We need the fixed half of a hand-folded hinge in a drone's arm, 600 a year. The datum is the hinge centre on the arm's axis; x points outward, z up.

- It plugs into a tube of 37 mm bore and 40 mm outside that ends at x = -27. An M4 screw enters that tube from below at x = -61.
- The moving half is 40 mm high, or 40.8 over its friction washers. It closes on a flat face at x = -10, and its lugs have a 9 mm radius.
- Two vertical 8 mm pins stand at x = 0, y = ±32. Both bought pins need 50 mm between the outer faces. The pivot, at +32, goes in from below; the lock pin from above.
- The arm swings 123.5 degrees.
- A rotor 441 mm out lifts 145 N.
- Two 4.5 mm leads and one 2.5 mm lead come through the tube and must leave downward through a 12 mm grommet, clear of the closing faces.
- Rain and farm chemicals reach it.

The pins set 50 mm outside and the washers 40.8 mm inside, which leaves two cheeks of 4.6 mm.

The rotor's 64 N m becomes opposite forces in the cheeks, 45.4 mm apart: 704 N a pin at each cheek. Where a 0.5 mm lead-in shortens the bearing length, pressure is 704 / (8 x 4.1) = 21 MPa. Aluminium 6061-T6 carries that, and hard anodising resists wear from the washers.

I mill it from plate. Both pin holes are reamed in line before the slot is cut, so the cheeks can't spring apart between them. I ream them to 8.05 mm: a hard coat 0.05 mm thick grows inward by half on each side and brings them to the 8 mm drawn. Reamed to 8 mm, they would jam the pins once coated. Blends of 6.5 mm join the lugs to the round cheek.

The 36.7 mm spigot is 46 mm long and leaves room for glue. Its 28 mm bore stops 2 mm behind the closing wall, so the leads turn down through a 12 mm hole at x = -18.5 and never meet the moving face.

The model, in FreeCAD:

```python
"""Fork."""

import math
import FreeCAD as App
import Part
from FreeCAD import Vector

TUBE_D = 40
LEAD_IN = 0.5
NECK_R = 292
HINGE_R, CHEEK_R, LUG_Y, LUG_R, LUG_BLEND = 319, 26, 32, 9, 6.5
FORK_GAP = 40.8
FORK_H = 50
TONGUE_BACK = 10
FORK_WALL_X = -TONGUE_BACK - 0.05  # the rotor's reaction holds the tongue on this wall
SPIGOT_D, SPIGOT_L, SPIGOT_BORE, SPIGOT_SCREW, SPIGOT_FLOOR = 36.7, 46, 28, 34, 2
PIN_D = 8
FORK_LEAD_X = -18.5
LEAD_HOLE = 12
UP = Vector(0, 0, 1)
DOWN = Vector(0, 0, -1)


def drill(body, at, way, d, depth):
    return body.cut(Part.makeCylinder(d / 2, depth, at, way))


def lead_in(body, at, way, d):
    return body.cut(Part.makeCone(d / 2 + LEAD_IN, d / 2, LEAD_IN, at, way))


def slot(y, r, z, height):
    """An upright slot along y, with its end centres at -y and y."""
    outline = [
        Part.Arc(Vector(r, y, z), Vector(0, y + r, z), Vector(-r, y, z)),
        Part.LineSegment(Vector(-r, y, z), Vector(-r, -y, z)),
        Part.Arc(Vector(-r, -y, z), Vector(0, -y - r, z), Vector(r, -y, z)),
        Part.LineSegment(Vector(r, -y, z), Vector(r, y, z)),
    ]
    return Part.Face(Part.Wire([c.toShape() for c in outline])).extrude(Vector(0, 0, height))


def spigot(body, x, way, face, lead_x):
    """The end of a hinge half that is bonded and screwed in a tube. Its bore stops short of the closing face, and the leads leave it downward."""
    out = Vector(way, 0, 0)
    shank = Part.makeCylinder(SPIGOT_D / 2, SPIGOT_L - 0.8, Vector(x, 0, 0), out)
    tip = Part.makeCone(SPIGOT_D / 2, SPIGOT_D / 2 - 0.8, 0.8, Vector(x + way * (SPIGOT_L - 0.8), 0, 0), out)
    body = body.multiFuse([shank, tip]).removeSplitter()
    body = drill(body, Vector(x + way * SPIGOT_L, 0, 0), Vector(-way, 0, 0), SPIGOT_BORE, SPIGOT_L + abs(x - face) - SPIGOT_FLOOR)
    body = drill(body, Vector(x + way * SPIGOT_SCREW, 0, -TUBE_D / 2), UP, 4, TUBE_D / 4)
    return drill(body, Vector(lead_x, 0, 0), DOWN, LEAD_HOLE, FORK_H)


fork = Part.makeCylinder(CHEEK_R, FORK_H, Vector(0, 0, -FORK_H / 2))
neck = Part.makeBox(HINGE_R - NECK_R, TUBE_D, FORK_H, Vector(NECK_R - HINGE_R, -TUBE_D / 2, -FORK_H / 2))
fork = fork.multiFuse([slot(LUG_Y, LUG_R, -FORK_H / 2, FORK_H), neck]).removeSplitter()

# the upright edges where the lugs and the neck meet the round cheek
corners = []
for e in fork.Edges:
    c = e.CenterOfMass
    if abs(c.z) < 0.01 and abs(math.hypot(c.x, c.y) - CHEEK_R) < 0.01 and abs(c.y) > 1:
        corners.append(e)
fork = fork.makeFillet(LUG_BLEND, corners)

fork = fork.cut(Part.makeBox(4 * CHEEK_R, 4 * LUG_Y, FORK_GAP, Vector(FORK_WALL_X, -2 * LUG_Y, -FORK_GAP / 2)))
fork = spigot(fork, NECK_R - HINGE_R, -1, FORK_WALL_X, FORK_LEAD_X)
for y in (LUG_Y, -LUG_Y):  # both pins bear in both cheeks with their plain shanks
    fork = drill(fork, Vector(0, y, -FORK_H), UP, PIN_D, 2 * FORK_H)
fork = lead_in(fork, Vector(0, LUG_Y, -FORK_H / 2), UP, PIN_D)
fork = lead_in(fork, Vector(0, -LUG_Y, FORK_H / 2), DOWN, PIN_D)

result = fork.removeSplitter()
Part.show(result)
```
